This is the rear housing of a 59 mm round servo motor; we need 3,000 a year. Depths run rearward from its front face; x points to the cable side, and angles run counter-clockwise from it, seen from behind.

In front it takes a 55.00 mm spigot 5 mm long, four M3 screws at (±26.7, ±13.6), a 2 mm dowel at (-24.3, 16.4) and a 54.4 mm circuit board at depth 8.8 to 9.8. A 48 mm brake body ends at 32.2, held from behind by three M3 screws at radius 21 (75°, then every 120°). A 22 x 7 mm bearing starts at 32.4, with a spring washer 0.8 mm high behind it.

The encoder's 48 mm base sits at 41.5, on three M2.5 screws midway between those. Its cover seals at 39, on four M2.5 screws in line with the tie screws, and stops against the housing at 43.5, which sets the gasket's squeeze. Two plugs, up to 13 mm wide, enter from the cable side at depths 9.8 to 11.8 and 20.4 to 23.9; a cover over the leads seals on a flat there, 29.7 mm off the axis, with two M2.5 screws at depth 3.4, 9.5 mm to each side of the middle. Under it, on the middle line, go a cable saddle's 2.4 mm peg at depth 2.45 and the M3 screw that earths the 200 V motor at 27.4. Loads: brake 0.51 N m, bearing 20 N.

One wall can carry bearing, brake and encoder, so their seats stay on one axis. I cast the frame in A380, drawn along the shaft from both ends, and turn the fits from both ends.

The front register is 55.03 mm and runs 12.5 mm deep, so the circuit board goes in as well; the wall there is 1.8 mm at its thinnest, away from the holes. The rear wall is 3.5 mm thick. Six ribs stand on it: three take the brake's screws and the three between them the encoder's. Steps 3 mm high on the ribs, turned to 48.06 mm, centre the brake.

The bearing seat is 22.01 mm, with its shoulder 0.8 mm behind the bearing for the spring washer. On the cable side a flat is milled at 29.7 mm, with a window 15 mm wide from depth 8 to 24.3 that shows both plugs. Milling the window keeps side cores out of the die. A 53.7 mm rim behind the sealing face locates the gasket.

CAD program (build123d, mm):

```python
"""Frame. Its front face is z = 0, with z rearward and x toward the cables.

Names in _AT, WINDOW_FROM and WINDOW_TO are depths behind the motor's mounting face, which lies 28 in front of the frame.
"""

from functools import cache
from math import acos, cos, degrees, radians, sin, sqrt, tan
from build123d import *

FLANGE = 60
FLANGE_T = 7
LEAD_IN = 0.3  # on the bores and the rim
STOCK = 0.4  # on the machined faces of the casting
BODY_R, LUG_R, LUG_INNER, LUG_EDGE_R = 29.5, 3, 9.5, 0.8
TIE_R, TIE_ANGLE = 30, 27
TIE_X, TIE_Y = TIE_R * cos(radians(TIE_ANGLE)), TIE_R * sin(radians(TIE_ANGLE))
TIES = [(sx * TIE_X, sy * TIE_Y) for sx in (1, -1) for sy in (1, -1)]
SIDE_X = TIE_X + LUG_R
FRAME_AT = 28
GASKET_AT = 67
FRAME_DRAFT = 0.8
CORE_DRAFT = 1.6
BOSS_DRAFT = 4
REGISTER_D = 55.03
FRAME_REGISTER_AT = 40.5
ROOM_R = 25.7
FRAME_ROOM_R = 25.3
DOWEL_HOLE = 2.1
DOWEL_DEPTH = 4
DOWEL = (-24.3, 16.4)
PITCH = {2: 0.4, 2.5: 0.45, 3: 0.5, 4: 0.7}
TAP_DRILL = {2: 1.6, 2.5: 2.05, 3: 2.5, 4: 3.3}
CLEAR = {2: 2.3, 2.5: 2.9, 3: 3.4, 4: 4.5}
POINT = 0.5 / tan(radians(59))  # height of a drill's point for each mm of diameter
BEARING_W = 7
SEAT_D = 22.01
LIP_D = 17
BEARING_BOSS_D = 29
REAR_BEARING_AT = 60.4
WAVE_GAP = 0.8
BRAKE_AT = 48.2
BRAKE_L = 12
BRAKE_D = 48
BRAKE_SEAT_PLAY = 0.06
BRAKE_R = 21
BRAKE_SCREW_ANGLE = 75
FRAME_L = GASKET_AT - FRAME_AT
WEB_AT, FLOOR_AT, RIM_AT, RIM_D, RIM_BORE = 66, 69.5, 71.5, 53.7, 48
RIB_W, RIB_STEP, ROOT_R, BRAKE_HEAD_AT, BRAKE_HEAD_D = 6.4, 3, 0.8, 66.3, 5.9
BASE_SCREW_ANGLE = BRAKE_SCREW_ANGLE - 60
PAD_W, WINDOW_W, WINDOW_FROM, WINDOW_TO, WINDOW_R, EARTH_AT = 27, 15, 36, 52.3, 3.5, 55.4
TIE_TAP, COVER_TAP = 8, 9.5
GRIPS_AT = (27.9, 33)
SADDLE_AT = sum(GRIPS_AT) / 2
LEAD_SCREW_AT = 31.4
LEAD_SCREW_Y = 9.5
FOOT = (Align.CENTER, Align.CENTER, Align.MIN)


def polar(radius, angle):
    return radius * cos(radians(angle)), radius * sin(radians(angle))


def lean(length, angle):
    """How far a drafted face moves over a length."""
    return length * tan(radians(angle))


def polygon(*corners):
    """A sketch through corners of (x, y) or (x, y, radius)."""
    points = [Vector(*p[:2]) for p in corners]
    if sum(a.cross(b).Z for a, b in zip(points, points[1:] + points[:1])) < 0:
        return polygon(*corners[::-1])
    turns = []
    for before, point, after, corner in zip(points[-1:] + points[:-1], points, points[1:] + points[:1], corners):
        back, on = (before - point).normalized(), (after - point).normalized()
        radius, half = corner[2] if len(corner) == 3 else 0, radians(back.get_angle(on)) / 2
        turns.append([point + back * radius / tan(half), point + (back + on).normalized() * (radius / sin(half) - radius), point + on * radius / tan(half)] if radius else [point])
    edges = []
    for turn, following in zip(turns, turns[1:] + turns[:1]):
        if len(turn) == 3:
            edges.append(Edge.make_three_point_arc(*turn))
        if (following[0] - turn[-1]).length > 1e-6:
            edges.append(Edge.make_line(turn[-1], following[0]))
    return Face(Wire(edges))


def turned(*profile, mode=Mode.ADD, arc=360):
    """Revolves a profile of (radius, z) or (radius, z, corner radius) about z."""
    revolve(Plane.XZ * polygon(*profile), Axis.Z, arc, mode=mode)


def drill_depth(size, thread):
    return thread + 3 * PITCH[size]


def drilled(d, depth):
    """A blind hole that goes down from z = 0."""
    with BuildPart() as hole:
        turned((0, 0), (0, -depth - POINT * d), (d / 2, -depth), (d / 2, 0))
    return hole.part


def tapped(size, thread):
    """A blind tapped hole that goes down from z = 0."""
    core, depth = TAP_DRILL[size], drill_depth(size, thread)
    with BuildPart() as hole:
        turned((0, 0), (0, -depth - POINT * core), (core / 2, -depth), (core / 2, -thread), (size / 2, -thread), (size / 2, 0))
    return hole.part


def body_section(grow=0.0, fluted=True):
    """The motor's section; fluted: with the round showing between the lugs of each side."""
    body, lug, inner, edge = BODY_R + grow, LUG_R + grow, LUG_INNER - grow, LUG_EDGE_R
    side, angle = TIE_X + lug, TIE_ANGLE + degrees(acos((BODY_R - LUG_R) / TIE_R))
    root = Vector(sqrt((body + edge) ** 2 - (inner - edge) ** 2), inner - edge)
    # a quarter of the outline as points, each with the radius of the arc that leads to it
    quarter = [((side, TIE_Y), 0), ((TIE_X + polar(lug, angle)[0], TIE_Y + polar(lug, angle)[1]), -lug), (polar(body, angle), 0)]
    if fluted:
        quarter = [(tuple(root * (body / (body + edge)))[:2], -body), ((root.X, inner), edge), ((side - edge, inner), 0), ((side, inner + edge), -edge), *quarter]
    points, radii = [p for p, _ in quarter], [r for _, r in quarter]
    points = points + [(-x, y) for x, y in points[::-1]]
    points, radii = points + [(-x, -y) for x, y in points], 2 * (radii + [-body] + radii[:0:-1])
    with BuildSketch() as section:
        with BuildLine():
            for start, end, radius in zip(points[-1:] + points[:-1], points, radii):
                RadiusArc(start, end, radius) if radius else Line(start, end)
        make_face()
    return section.sketch


def pad_prism(length, top):
    """The flat for the lead cover, drafted down to the height top at its rear end."""
    draft = lean(length, FRAME_DRAFT)
    with BuildPart() as pad:
        with BuildSketch(Plane.XY.offset(-STOCK)):
            with Locations((top + draft, 0)):
                Rectangle(BODY_R / 2, PAD_W + 2 * draft, align=(Align.MAX, Align.CENTER))
        extrude(amount=length, taper=FRAME_DRAFT)
    return pad.part


def in_frame(depth):
    """A depth behind the motor's mounting face as z of the frame, whose front face is z = 0."""
    return depth - FRAME_AT


@cache
def frame_casting():
    web, floor, rim = in_frame(WEB_AT), in_frame(FLOOR_AT), in_frame(RIM_AT)
    back, shoulder = in_frame(BRAKE_AT + BRAKE_L), in_frame(REAR_BEARING_AT + BEARING_W + WAVE_GAP)
    length = FRAME_L + 2 * STOCK
    with BuildPart() as casting:
        extrude(Pos(0, 0, -STOCK) * body_section(), length, taper=FRAME_DRAFT)
        add(pad_prism(length, SIDE_X + STOCK / 2))
        # rim for the encoder
        land, root = FRAME_L + STOCK, RIM_D / 2 + STOCK + lean(rim - FRAME_L, BOSS_DRAFT)
        turned((0, FRAME_L), (root + 1, FRAME_L), (root + 1, land), (root, land, 0.6), (RIM_D / 2 + STOCK, rim), (0, rim))
        # room, bearing boss and recess
        boss, seat, register, ledge = BEARING_BOSS_D / 2, SEAT_D / 2 - STOCK, REGISTER_D / 2 - STOCK, in_frame(FRAME_REGISTER_AT) - STOCK
        turned(
            (0, -STOCK), (register, -STOCK), (register - lean(ledge + STOCK, CORE_DRAFT), ledge, 0.8), (FRAME_ROOM_R, ledge),
            (FRAME_ROOM_R - lean(web - ledge, CORE_DRAFT), web, 1.5), (boss + lean(web - back, BOSS_DRAFT), web, 1),
            (boss, back - STOCK), (seat, back - STOCK), (seat - lean(BEARING_W, BOSS_DRAFT), shoulder - STOCK, 0.8), (LIP_D / 2 - STOCK / 2, shoulder - STOCK),
            (LIP_D / 2 - STOCK, floor + STOCK), (RIM_BORE / 2 - STOCK - lean(rim - floor, BOSS_DRAFT), floor + STOCK, 0.8), (RIM_BORE / 2 - STOCK, rim), (0, rim),
            mode=Mode.SUBTRACT)
        # six ribs that carry the brake and take the screws
        with BuildPart(mode=Mode.PRIVATE) as rib:
            with BuildSketch(Plane.XY.offset(back - STOCK)):
                with Locations((BRAKE_R + RIB_W / 2, 0)):
                    SlotCenterToCenter(RIB_W, RIB_W)
            extrude(amount=web - back + 1, taper=-BOSS_DRAFT)
            with Locations((BRAKE_R + RIB_W / 2, 0, web)):
                Box(3 * RIB_W, 2 * RIB_W, 1, align=FOOT)
            fillet(rib.faces().filter_by(Plane.XY).sort_by(Axis.Z)[1].inner_wires()[0].edges(), ROOT_R)
            with BuildSketch(Plane.XY.offset(back - RIB_STEP)):
                with Locations((BRAKE_D / 2 - STOCK + RIB_W / 2, 0)):
                    RectangleRounded(RIB_W, RIB_W * 0.6, 1)
            extrude(amount=RIB_STEP, taper=-BOSS_DRAFT)
            Cylinder(ROOM_R, rim, align=FOOT, mode=Mode.INTERSECT)
        with PolarLocations(0, 6, BASE_SCREW_ANGLE):
            add(rib.part)
    return casting.part


far, floor, rim = FLANGE, in_frame(FLOOR_AT), in_frame(RIM_AT)
back, shoulder = in_frame(BRAKE_AT + BRAKE_L), in_frame(REAR_BEARING_AT + BEARING_W + WAVE_GAP)
register, mouth, ledge = (BRAKE_D + BRAKE_SEAT_PLAY) / 2, back - RIB_STEP, in_frame(FRAME_REGISTER_AT)
with BuildPart() as frame:
    add(frame_casting())
    # front face and register for the spigot, gasket land and rim for the cover
    turned((0, -1), (far, -1), (far, 0), (REGISTER_D / 2 + LEAD_IN, 0), (REGISTER_D / 2, LEAD_IN), (REGISTER_D / 2, ledge), (0, ledge), mode=Mode.SUBTRACT)
    turned((RIM_D / 2, FRAME_L), (far, FRAME_L), (far, rim), (RIM_D / 2 - LEAD_IN, rim), (RIM_D / 2, rim - LEAD_IN), mode=Mode.SUBTRACT)
    with Locations(DOWEL):
        add(drilled(DOWEL_HOLE, DOWEL_DEPTH), rotation=(180, 0, 0), mode=Mode.SUBTRACT)
    # brake register, bearing seat and encoder recess
    turned((0, mouth), (register + LEAD_IN, mouth), (register, mouth + LEAD_IN), (register, back), (SEAT_D / 2 + LEAD_IN, back), (SEAT_D / 2, back + LEAD_IN),
           (SEAT_D / 2, shoulder), (LIP_D / 2, shoulder), (LIP_D / 2, floor), (RIM_BORE / 2, floor), (RIM_BORE / 2, rim - LEAD_IN),
           (RIM_BORE / 2 + LEAD_IN, rim), (0, rim), mode=Mode.SUBTRACT)
    # pad, the window over both sockets, and the holes under the lead cover
    pad = Plane((SIDE_X, 0, 0), x_dir=(0, 1, 0), z_dir=(1, 0, 0))
    with Locations(pad):
        Box(far, 2 * far, FLANGE_T, align=FOOT, mode=Mode.SUBTRACT)
    with BuildSketch(pad):
        with Locations((0, in_frame((WINDOW_FROM + WINDOW_TO) / 2))):
            RectangleRounded(WINDOW_W, WINDOW_TO - WINDOW_FROM, WINDOW_R)
    extrude(amount=-FLANGE_T, mode=Mode.SUBTRACT)
    with Locations(pad):
        with Locations((0, in_frame(LEAD_SCREW_AT))), GridLocations(2 * LEAD_SCREW_Y, 0, 2, 1):
            Hole(2.5 / 2, FLANGE_T)
        with Locations((0, in_frame(SADDLE_AT))):
            Hole(TAP_DRILL[3] / 2, FLANGE_T)
        with Locations((0, in_frame(EARTH_AT))):
            Hole(3 / 2, FLANGE_T)
    with Locations(*TIES):
        add(tapped(3, TIE_TAP), rotation=(180, 0, 0), mode=Mode.SUBTRACT)
        with Locations((0, 0, FRAME_L)):
            add(tapped(2.5, COVER_TAP), mode=Mode.SUBTRACT)
    with Locations((0, 0, floor)):
        with PolarLocations(BRAKE_R, 3, BRAKE_SCREW_ANGLE):
            CounterBoreHole(CLEAR[3] / 2, BRAKE_HEAD_D / 2, FLOOR_AT - BRAKE_HEAD_AT, floor - back + 1)
        with PolarLocations(BRAKE_R, 3, BASE_SCREW_ANGLE):
            Hole(2.5 / 2, floor - back + 1)

result = frame.part
```
